One arm of our delta robot needs its moving link: it swings on a fixed pivot, a coupler drives it, and two rods hang from its tip.

Looking along the pivot from the coupler's side, with the pivot at (0, 0): the rods' axis is at (-100, 0), the coupler's pin at (-36.8, 36.8). z = 0 is the middle plane of the link.

The pivot carries two bearings, 12 x 24 x 6. The outer face of one lies at z = 10, that of the other at z = -10, toward a fixed bracket. The coupler pin is 6 mm, a press fit; its collar seats at z = 4. The rods' ball studs screw in from both sides, M3 x 5.5, with seats 12 apart.

Peak torque is 9 N m, reversing at every pick; the coupler then pulls up to 570 N at z = 10, 17.7° off the line to the pivot. Every gram costs cycle time. Make 400 a year.

Light and stiff under a reversing load points to 7075-T6, milled from plate; 400 a year doesn't pay for a forging die.

The pin lies 45° from the arm, so the link is a bell crank: two bars, 8 thick and 10 wide, from a 30 mm hub. The coupler pulls 543 N along the lever and 173 N across it, 10 mm beside its middle. At the web's end, 27 mm from the pivot, that makes 543 x 10 / 107 + 173 x 25 / 133 + 543 / 80 = 90 MPa, well under what 7075 endures. A web with a 6 mm radius fills the crotch between the bars, and 10 mm blends lead into hub and eyes.

The hub is 21 long. An 8 mm lip between the bearing seats locates both outer rings, and the seat toward the bracket is sunk by 1 mm. The tip widens to 12 mm, so two studs of 5.5 fit one through thread without touching.

The model, in build123d:

```python
"""Far link."""

import math
from build123d import *

LINK_L = 100
CRANK_L, BELL_ANGLE = 52, 45  # the lever's length from the pivot to the coupler's pin, and its angle above the arm in degrees
LINK_T, LINK_W, HUB_D, HUB_Z, TIP_D, TIP_W, PIN_EYE_D, LINK_BLEND, CROTCH_R = 8, 10, 30, (-11, 10), 11, 12, 12, 10, 6
RECESS = 1
HUB_LIP_D = 21
PIVOT_BEARING = (12, 24, 6, 15.8)
PIN_BEARING = (6, 13, 5, 8.2, 15, 1.1)
SEAT_GRIP = 0.01
LEAD_IN = 0.3
UP = (Align.CENTER, Align.CENTER, Align.MIN)


def polar(r, angle, x=0):
    return x + r * math.cos(math.radians(angle)), r * math.sin(math.radians(angle))


def outline(points, radius=0):
    """A polygon, drawn anticlockwise, with rounded corners."""
    area = sum(a[0] * b[1] - a[1] * b[0] for a, b in zip(points, [*points[1:], points[0]]))
    with BuildSketch(mode=Mode.PRIVATE) as shape:
        Polygon(*(points if area > 0 else points[::-1]), align=None)
        if radius:
            fillet(shape.vertices(), radius)
    return shape.sketch


def half_section(*corners):
    """What is revolved about z: corners (diameter, z), or (diameter, z, chamfer)."""
    points = []
    for k, (d, z, *edge) in enumerate(corners):
        here = Vector(d / 2, z)
        neighbours = [Vector(other[0] / 2, other[1]) for other in (corners[k - 1], corners[(k + 1) % len(corners)])]
        points += [here + (other - here).normalized() * edge[0] for other in neighbours] if edge else [here]
    return Plane.XZ * outline([(p.X, p.Y) for p in points])


def two_seats(d, width, top, bottom, lip_d):
    """The cut for two bearings, one flush with the top and one recessed in the bottom, with a lip between them."""
    upper, lower = top - width, bottom + RECESS + width
    return half_section((0, top), (d + 2 * LEAD_IN, top), (d, top - LEAD_IN), (d, upper), (lip_d, upper), (lip_d, lower), (d, lower), (d, bottom + LEAD_IN), (d + 2 * LEAD_IN, bottom), (0, bottom))


def bore(d, places, depth, z=0, way=-1):
    """Upright holes from height z, to be subtracted."""
    return [Solid.make_cylinder(d / 2, depth, Plane((x, y, z), z_dir=(0, 0, way))) for x, y in places]


def mouth(d, start, way, size=LEAD_IN):
    """The lead-in of a bore, to be subtracted."""
    return Solid.make_cone(d / 2 + size, d / 2, size, Plane(start, z_dir=way))


def fit_bore(d, places, depth, z=0, way=-1):
    """Upright reamed holes from height z, each with its lead-in."""
    return bore(d, places, depth, z, way) + [mouth(d, (x, y, z), (0, 0, way)) for x, y in places]


def disc(at, d):
    return Pos(*at) * Sketch([Face(Wire.make_circle(d / 2))])


def link_outline(bell):
    """Hub, arm and tip, with the coupler's eye on the arm or on a lever that stands above it."""
    with BuildSketch(mode=Mode.PRIVATE) as plan:
        Circle(HUB_D / 2)
        for length, angle, eye in ((LINK_L, 0, TIP_D), (CRANK_L, bell, PIN_EYE_D)):
            Rectangle(length, LINK_W, rotation=angle, align=(Align.MIN, Align.CENTER))
            with Locations(polar(length, angle)):
                Circle(eye / 2)
        necks = [corner for corner in plan.vertices() if sum(edge.geom_type == GeomType.LINE and min((edge @ end - Vector(corner)).length for end in (0, 1)) < 0.01 for edge in plan.edges()) == 1]
        crotch = [corner for corner in necks if bell and 0 < math.degrees(math.atan2(corner.Y, corner.X)) < bell and Vector(corner).length < HUB_D]
        fillet([corner for corner in necks if corner not in crotch], LINK_BLEND)
        if bell:  # the web between arm and lever
            reach = (LINK_W / 2 + CROTCH_R) / math.sin(math.radians(bell / 2))
            touch = reach * math.cos(math.radians(bell / 2))
            add(outline([(0, 0), (touch, 0), polar(reach, bell / 2), polar(touch, bell)]) - disc(polar(reach, bell / 2), 2 * CROTCH_R))
    return plan.sketch


def drive_link(bell):
    with BuildPart() as link:
        extrude(link_outline(bell), LINK_T / 2, both=True)
        with Locations((0, 0, HUB_Z[0])):
            Cylinder(HUB_D / 2, HUB_Z[1] - HUB_Z[0], align=UP)
        with Locations((LINK_L, 0)):
            Cylinder(TIP_D / 2, TIP_W)
            Hole(3 / 2)  # M3, for a ball stud on each side
        revolve(two_seats(PIVOT_BEARING[1] - SEAT_GRIP, PIVOT_BEARING[2], HUB_Z[1], HUB_Z[0], HUB_LIP_D), Axis.Z, mode=Mode.SUBTRACT)
        add(fit_bore(PIN_BEARING[0], [polar(CRANK_L, bell)], LINK_T, LINK_T / 2), mode=Mode.SUBTRACT)
    return link.part


def make_near_link():
    return drive_link(BELL_ANGLE)


with BuildPart() as link:
    add(mirror(make_near_link(), Plane.YZ, mode=Mode.PRIVATE))

result = link.part
```
